Four free-running wheels carry a pool cleaning robot at 0.3 m/s over tiles and liner, on fixed 7.94 mm axles 63 mm above the floor. Measured outward from the wheel's inner face, two flanged bushes (12.08 mm outside, 7 mm long, with a 17 x 1.5 mm flange) must present their end faces at -0.5 and 30 mm; a 16 mm washer, a circlip and the axle's end then reach 34.5 mm, and a 22 mm snap cap covers them, with its foot at 28.5 mm and 0.5 mm barbs that catch 2 mm higher. The wheel may reach 39 mm outward, inside an arch of 77 mm radius. One wheel may land the whole water-filled robot, 130 N; the robot is nearly weightless under water, so the wheel should be too, and 160,000 are made a year.

Polypropylene is slightly lighter than water and stands chlorine, so the wheel adds almost nothing to the submerged weight. The axle height sets the diameter at 126 mm; the width is 39 mm, which also sinks the cap.

The bushes press into 12 mm seats at both ends of the hub, so a side load on the tread meets a long bearing. A 3 mm web joins hub and rim. Five rounded triangular pockets stand on it, and their 2.2 mm walls form forked spokes that stiffen it without thick sections.

The tread is crowned by 1.2 mm. Its grooves, 0.9 mm deep, lie in two rows that run out to the sides. The mould parts between the rows, so both strip without slides.

Three lugs hold the cap's barbs. Windows in the cup's floor let the core reach the underside of each lug, which again saves moving tool parts at this volume.

CAD program (build123d, mm):

```python
"""Wheel."""

import math
from build123d import *

WALL = 3
DRAFT = 1
WHEEL_R = 63
WHEEL_W = 39
SPOKES, TREAD_GROOVES = 5, 30  # long grooves in each row, with a short one between them
TREAD_CROWN, TREAD_GROOVE, TREAD_STARTS = 1.2, (3.2, 0.9), (3.5, 8)  # width and depth; the grooves begin this far from the middle plane
WEB_Z, HUB_END = 21, 28.5  # wheel's web and the floor of the cap's cup, from the inner face
HUB_CAP_D = 22
HUB_CAP_BARB = 0.5
HUB_CAP_BARB_Z = 2
HUB_LUGS, HUB_LUG_HALF = 3, 20  # the cap snaps under these
BUSH_D = 12
BUSH_FLANGE = 1.5
BUSH_L = 7


def tan(degrees):
    return math.tan(math.radians(degrees))


def spun(*points):
    """A body of revolution about Z from (radius, z) points."""
    return Solid.revolve(Face(Wire.make_polygon([(r, 0, z) for r, z in points])), 360, Axis.Z)


def sector(a0, a1, *points):
    """A part of such a body, between two angles."""
    return Rot(0, 0, a0) * Solid.revolve(Face(Wire.make_polygon([(r, 0, z) for r, z in points])), a1 - a0, Axis.Z)


def tapered(sketch, z0, z1, draft=DRAFT):
    """A sketch at z0, drawn up or down to z1 and narrowing on the way."""
    face = sketch.faces()[0]
    face = face if face.normal_at().Z > 0 else -face
    solid = Solid.extrude_taper(face, (0, 0, abs(z1 - z0)), draft) if draft else Solid.extrude(face, (0, 0, abs(z1 - z0)))
    return (solid if z1 > z0 else solid.mirror(Plane.XY)).translate((0, 0, z0))


def spoke_pocket(inset):
    """A rounded triangle between two spokes."""
    half = 180 / SPOKES
    apex = (3.8 + inset) / math.sin(math.radians(half))
    with BuildSketch() as pocket:
        Polygon((apex, 0), (apex + 70, -70 * tan(half)), (apex + 70, 70 * tan(half)), align=None)
        with Locations(Rot(0, 0, 180)):
            Circle(53.8 - 1.2 * inset, mode=Mode.INTERSECT)
        fillet(pocket.vertices().sort_by(Axis.X)[-2:], 7.5 - inset)
        fillet(pocket.vertices().sort_by(Axis.X)[0], 9 - inset)
    return pocket.sketch


def tread_groove(start):
    """One groove in the crowned tread, from start off the wheel's middle plane out through its side."""
    side, r, floor = WHEEL_W / 2, TREAD_GROOVE[0] / 2, WHEEL_R - TREAD_GROOVE[1]
    mouth = r + (side - start) * tan(DRAFT)
    with BuildPart() as groove:
        with BuildSketch(Plane.YZ.offset(floor - 2 * TREAD_CROWN)):
            with BuildLine():
                Polyline((-r, start + r), (-mouth, side), (mouth, side), (r, start + r))
                ThreePointArc((r, start + r), (0, start), (-r, start + r))
            make_face()
        extrude(amount=5, dir=(1, 0, 0))
        add(Rot(0, 0, 180) * spun((0, 0), (floor, 0), (floor - TREAD_CROWN, side), (0, side)), mode=Mode.SUBTRACT)
    return groove.part


def hub_windows():  # the mould reaches through the cup's floor to the underside of each lug
    r, floor, ledge = HUB_CAP_D / 2, HUB_END - WALL - 1, HUB_END + HUB_CAP_BARB_Z + 0.1
    return [Rot(0, 0, 360 * k / HUB_LUGS) * sector(-HUB_LUG_HALF - 2, HUB_LUG_HALF + 2, (r - 0.9, floor), (r + 0.9, floor), (r + 0.8, ledge), (r - 0.6, ledge)) for k in range(HUB_LUGS)]


mid, face, seat, edge = WHEEL_W / 2, WHEEL_W, BUSH_D / 2, WHEEL_R - TREAD_CROWN
lug, cup, ledge, deep = HUB_CAP_D / 2 + 0.1, HUB_CAP_D / 2 + 0.1 + HUB_CAP_BARB, HUB_END + HUB_CAP_BARB_Z + 0.1, BUSH_L - BUSH_FLANGE + 0.3
with BuildPart() as wheel:
    with BuildSketch(Plane.XZ) as section:
        Polygon((edge - 3, 0), (edge, 0), (WHEEL_R, mid), (edge, face), (52.8, face), (52.5, WEB_Z + WALL), (13.9, WEB_Z + WALL), (13.7, face - 1), (cup + 0.1, face - 1), (cup, HUB_END),
                (seat + 0.4, HUB_END), (seat, HUB_END - 0.4), (seat, HUB_END - deep), (seat - 0.5, HUB_END - deep), (seat - 0.55, mid), (seat - 0.4, 1 + deep), (seat, 1 + deep),
                (seat, 1.4), (seat + 0.4, 1), (8.3, 1), (8.6, HUB_END - WALL), (cup + 0.4, HUB_END - WALL), (cup + 0.5, WEB_Z), (54.9, WEB_Z), (55.2, face - WALL), (edge - 3.4, face - WALL), align=None)
        fillet(section.vertices().sort_by_distance((edge, face))[0], 2)
        fillet(section.vertices().sort_by_distance((edge, 0))[0], 1.2)
    revolve()
    with PolarLocations(0, SPOKES, 180 / SPOKES):
        add(tapered(spoke_pocket(0), WEB_Z + WALL - 1, face - 0.5))
        add(tapered(spoke_pocket(2.2), face, WEB_Z + WALL), mode=Mode.SUBTRACT)
    with PolarLocations(0, HUB_LUGS):
        add(sector(-HUB_LUG_HALF, HUB_LUG_HALF, (lug, ledge), (cup + 0.5, ledge), (cup + 0.5, ledge + 4), (lug, ledge + 1)))
    add(hub_windows(), mode=Mode.SUBTRACT)
    row = [Rot(0, 0, 180 * (k + 0.5) / TREAD_GROOVES) * tread_groove(start) for k, start in enumerate(TREAD_STARTS)]
    with Locations((0, 0, mid)):
        with PolarLocations(0, TREAD_GROOVES):
            add(row + [one.mirror(Plane.XY) for one in row], mode=Mode.SUBTRACT)

result = wheel.part
```
